This body holds a projector's optics between lamp and lens, free of dust and stray light. From the lens axis on its front face (x toward the lamp, y rearward, z up), the lens needs a 28 mm opening and M2.5 threads at x = ±27.5, z = ±11; a 32 × 22 mm chip seats on y = 48 at z = 4.5, with M2.5 threads at x = ±22, z = ±11. Along y = 15, z = −7 lie a 28 × 9 × 8 mm light tunnel, to be aimed, ending at x = 92.5; lenses of 18 and 22 mm at x = 55 and 35; and a 20 × 2 mm mirror at x = −9, its normal 36.5° toward y and 12.3° up. A 32 mm lens stands at y = 43. At z = 18 come a cover, case posts at (−37, 8), (−37, 40) and (56, 34.5), and the lamp house's 3 mm pegs at (84, 28) and (84, 44), with a screw midway.

All the glass must keep its place relative to two parallel faces, beside a hot lamp. Die-cast A380 aluminium gives a stiff, tight box with its seats cast in.

- The box is open at z = 18, so lenses and mirror drop in from above. Walls are 2.4 mm with 2° draft.
- Lens and chip faces are 3.6 mm thick at the rim, to take the M2.5 threads. They are milled in one set-up, so that they stay parallel.
- Saddles rise from the floor under each lens, and a leaning seat sets the mirror's angles.
- The tunnel enters through a 9.2 × 8.2 mm window. Three M2.5 set screws at x = 69, one from below and one from each side, aim it.
- Ears 3.6 mm thick at the rim take the posts and the cover's three screws. A longer lug takes the lamp house's pegs.

The inside is painted black against stray light.

The part in FreeCAD (millimetres):

```python
"""Engine body. Light enters by the tunnel, crosses the chamber to the mirror and is folded up onto the chip. Three set screws aim the tunnel."""

from math import radians, sqrt, tan

import FreeCAD as App
import Part
from FreeCAD import Vector

FRONT, SIDE = App.Rotation(Vector(1, 0, 0), 90), App.Rotation(Vector(1, 1, 1), 120)
gap = 0.1
screw_hole = 3.4
lens_screws = [(x, y) for x in (-27.5, 27.5) for y in (-11, 11)]
engine_w, engine_d, engine_l, engine_floor, engine_rim = 64, 48, 92, -21, 18
engine_wall, engine_face, cast_draft, ear_t = 2.4, 3.6, 2, 3.6
beam_y, beam_z, relay_half, neck_half = 15, -7, 14.8, 9
relays = [(55, 18, 18), (35, 22, 25.5)]  # flat face, diameter and radius of the crown
field_y = 43
field_d = 32
lens_edge = 1.5
chip_z = 4.5  # the chip lies off the lens axis to throw the beam clear of the ceiling
mirror_x, mirror_turn, mirror_lean, mirror_d, mirror_t = -9, 36.5, 12.3, 20, 2  # lights the chip from its corner, 25 degrees off its normal
tunnel_size = (28, 9, 8)
trim_x = 69
engine_ears, cover_ears = [(-37, 8), (-37, 40), (56, 34.5)], [(-37, 24), (37, 39), (65.5, 1.5)]
house_screw, house_pegs, peg_d = (84, 36), [(84, 28), (84, 44)], 3
sink_screws = [(x, z) for x in (-22, 22) for z in (-11, 11)]
chip_window = (26, 14)
lens_window = 28
light_window = (9.2, 8.2)


def slab(z0, z1, size, at=((0, 0),), taper=0.0, plane=App.Rotation()):
    """Extrudes a circle, rectangle or rounded rectangle at each place from z0 to z1, narrowing toward z1."""
    rise = z1 - z0
    solids = []
    for x, y in at:
        if isinstance(size, tuple):
            w, h = size[0] / 2, size[1] / 2
            radius = size[2] if len(size) == 3 else 0
            points = [Vector(x + u, y + v, z0) for u, v in ((-w, -h), (w, -h), (w, h), (-w, h))]
            solids.append(cast(points, [radius] * 4, rise, taper))
        elif taper:
            end = size / 2 - slope(abs(rise), taper)
            solids.append(Part.makeCone(size / 2, end, abs(rise), Vector(x, y, z0), Vector(0, 0, rise)))
        else:
            solids.append(Part.makeCylinder(size / 2, abs(rise), Vector(x, y, z0), Vector(0, 0, rise)))
    shape = Part.makeCompound(solids)
    shape.Placement = App.Placement(Vector(0, 0, 0), plane)
    return shape


def between(x0, x1, y0, y1, *radius):
    """Size and place of a rectangle, for slab."""
    return (x1 - x0, y1 - y0, *radius), [((x0 + x1) / 2, (y0 + y1) / 2)]


def slope(length, angle):
    return length * tan(radians(angle))


def engine_plan(out, front, rear):
    """Chamber, relay section and tunnel section at the rim."""
    x, relay, neck = engine_w / 2 + out, relay_half + out, neck_half + out
    side = [(x, relay), (62 + out, relay), (62 + out, neck), (engine_l + out, neck)]
    points = [(-x, front), (x, front), *[(u, beam_y - v) for u, v in side], *[(u, beam_y + v) for u, v in side[::-1]], (x, rear), (-x, rear)]
    return [Vector(u, v, engine_rim) for u, v in points]


def outline(points, radii, inset=0.0):
    """Wire through right-angled corners, counterclockwise, moved inward by the inset and rounded."""
    corners = []
    for i, point in enumerate(points):
        u = (point - points[i - 1]).normalize()
        v = (points[(i + 1) % len(points)] - point).normalize()
        turn = u.cross(v).z  # 1 at an outer corner, -1 at an inner one
        p = point + (v - u) * (turn * inset)
        r = radii[i] - turn * inset if radii[i] else 0
        corners.append((p - u * r, p + (v - u) * (r * (1 - sqrt(0.5))), p + v * r, r))
    edges = []
    for i, (start, middle, end, r) in enumerate(corners):
        edges.append(Part.LineSegment(corners[i - 1][2], start).toShape())
        if r:
            edges.append(Part.Arc(start, middle, end).toShape())
    return Part.Wire(edges)


def cast(points, radii, rise, angle=cast_draft):
    """Solid from the plan up or down by the rise, narrowing by the draft angle."""
    foot = outline(points, radii, slope(abs(rise), angle))
    foot.translate(Vector(0, 0, rise))
    return Part.makeLoft([outline(points, radii), foot], True, True)


def engine_room():
    floor = engine_floor + engine_wall
    plan = engine_plan(-engine_wall, engine_face, engine_d - engine_face)
    radii = [1.6] * len(plan)
    radii[1] = radii[2] = 0  # the short step at the front stays square
    room = cast(plan, radii, floor - engine_rim)
    # Saddles for the glass, and a leaning seat for the mirror
    for x, d, _ in relays:
        room = room.cut(slab(floor, beam_z - 4, (4, 34), [(x - lens_edge / 2, beam_y)], cast_draft + 1))
        room = room.fuse(slab(x - 4, x + 3, d + gap, [(beam_y, beam_z)], plane=SIDE))
    room = room.cut(slab(floor, -9, (30, 8), [(0, field_y)], cast_draft + 1))
    room = room.fuse(slab(-field_y, 5 - field_y, field_d + gap, plane=FRONT))
    room = room.cut(slab(floor, beam_z - tunnel_size[2] / 2, (3.6, 20), [(84, beam_y)], cast_draft + 1))
    room = room.cut(slab(floor, floor + 2, (6, 20), [(trim_x, beam_y)], cast_draft + 1))
    seat = slab(floor, beam_z + 1, (6.4, 11, 1.5), [(-1.4, 0)], cast_draft + 1)
    seat.rotate(Vector(0, 0, 0), Vector(0, 0, 1), mirror_turn)
    seat.translate(Vector(mirror_x, beam_y, 0))
    mirror = slab(-mirror_t, 6, mirror_d + gap)
    mirror.rotate(Vector(0, 0, 0), Vector(0, 1, 0), 90 - mirror_lean)
    mirror.rotate(Vector(0, 0, 0), Vector(0, 0, 1), mirror_turn)
    mirror.translate(Vector(mirror_x, beam_y, beam_z))
    return room.cut(seat).fuse(mirror)


room = engine_room()
plan = engine_plan(0, -4, engine_d + 2)
body = cast(plan, [1.8] * len(plan), engine_floor - engine_rim)
for x, y in engine_ears + cover_ears:
    inward = (3 if x < 0 else -3, 0) if abs(x) < 40 else (0, 3 if y < beam_y else -3)
    size = (8 + 2 * abs(inward[0]), 8 + 2 * abs(inward[1]), 3.9)
    body = body.fuse(slab(engine_rim, engine_rim - ear_t, size, [(x + inward[0], y + inward[1])], cast_draft))
body = body.fuse(
    slab(engine_rim, engine_rim - ear_t, *between(house_screw[0] - 5, house_screw[0] + 5, beam_y, house_pegs[1][1] + 3.6, 3), cast_draft)
)  # carries the lamp house
body = body.fuse(slab(engine_rim, beam_z - 4, (8, 2 * neck_half + 4, 1.9), [(trim_x, beam_y)], cast_draft))
body = body.cut(slab(engine_floor, engine_rim, (engine_w + 6, 6), [(0, -3), (0, engine_d + 3)]))  # milled faces
body = body.cut(room)

# Windows for the lens, the chip and the lamp
body = (
    body.cut(slab(-6, 1, lens_window, taper=-4, plane=FRONT))
    .cut(slab(6 - engine_d, -1 - engine_d, (*chip_window, 2), [(0, chip_z)], -4, FRONT))
    .cut(slab(engine_l - 4, engine_l + 1, light_window, [(beam_y, beam_z)], -4, SIDE))
)

# Screw and peg holes
body = (
    body.cut(slab(-6, 0, 2.5, lens_screws, plane=FRONT))
    .cut(slab(6 - engine_d, -engine_d, 2.5, sink_screws, plane=FRONT))
    .cut(slab(engine_rim - ear_t, engine_rim, 2.5, cover_ears))
    .cut(slab(engine_rim - ear_t, engine_rim, screw_hole, engine_ears + [house_screw]))
    .cut(slab(engine_rim - ear_t, engine_rim, peg_d, house_pegs))
    .cut(slab(engine_floor, beam_z, 2.5, [(trim_x, beam_y)]))
    .cut(slab(-beam_y - neck_half - 2, -beam_y + neck_half + 2, 2.5, [(trim_x, beam_z)], plane=FRONT))
)

result = body.removeSplitter()
Part.show(result)
```
